Four of these struts carry a 14 kg farm drone when it lands, each leaning outward by 19° from a socket under the frame to a foot on a skid. The socket's bore is 16 mm wide and holds the top 28 mm; its M3 bolt crosses 14 mm below the top. From the socket's seat to the foot's shoulder is 414.3 mm. The foot's spigot, 13.8 mm in diameter and 36 long, enters from below, and its M3 bolt crosses 26 mm above the shoulder. Both bolts run fore and aft. An aluminium stiffening sleeve, 13.9 mm outside with a 0.9 wall, is bonded inside the top 180 mm.

A landing with sideways drift bends the strut outward with 91 N m at the socket's mouth and 57 N m at the sleeve's end, with 314 N along it. It stands in wet fields. Yearly need: 600.

Bending decides this part. Stock tube of 15.875 × 0.9 enters the 16 mm socket and leaves a 14.075 bore for sleeve and spigot. Its section modulus is 150 mm³.

- **At the sleeve's end** the tube is alone: 57 N m / 150 mm³ = 380 MPa, and 314 N over 42 mm² adds 7.
- **At the socket's mouth** tube and sleeve share 91 N m over 248 mm³, which gives 367 MPa and 4 more from the push.

6061-T6 yields at about 275 MPa and would bend. 7075-T6 yields at about 500, which leaves a margin of 1.3.

The tube is sawn to 414.3 mm and cross-drilled 3.4 mm at both ends in one jig, which keeps the two holes parallel. Because the bolts run fore and aft and the leg bends sideways, their holes lie on the neutral axis and cost little strength. Black anodising protects the tube.

The part in OpenSCAD (millimetres):

```openscad
// Leg.

$fn = 96;

M3_CLEAR = 3.4;
ARM_Z = 445;
GAP = 31.75;  // between the plates: the height of the side beams' tube
LOWER_T = 1.9;
LOWER_TOP = ARM_Z - GAP / 2;
LOWER_Z = LOWER_TOP - LOWER_T;
LEG_D = 15.875;
LEG_WALL = 0.9;
LEG_SPLAY = 19;
FOOT_D = 20;
FOOT_SHOULDER = 13;
FOOT_BOLT = 39;
SKID_Z = FOOT_D / 2;
LEG_SPAN = (LOWER_Z - SKID_Z) / cos(LEG_SPLAY);  // along the leg, from the plate to the skid's axis
SOCKET_FLANGE = 14;
SOCKET_BOLT = 28;
LEG_L = LEG_SPAN - SOCKET_FLANGE - FOOT_SHOULDER;

module tube(d, wall, length) {
    linear_extrude(height = length)
        difference() {
            circle(d = d);
            circle(r = d / 2 - wall);
        }
}

LEG_BOLTS = [FOOT_BOLT - FOOT_SHOULDER, LEG_L - SOCKET_BOLT + SOCKET_FLANGE];

module leg() {
    difference() {
        tube(LEG_D, LEG_WALL, LEG_L);
        for (z = LEG_BOLTS)
            translate([0, 0, z])
                rotate([90, 0, 0])
                    cylinder(d = M3_CLEAR, h = 2 * LEG_D, center = true);
    }
}

leg();
```
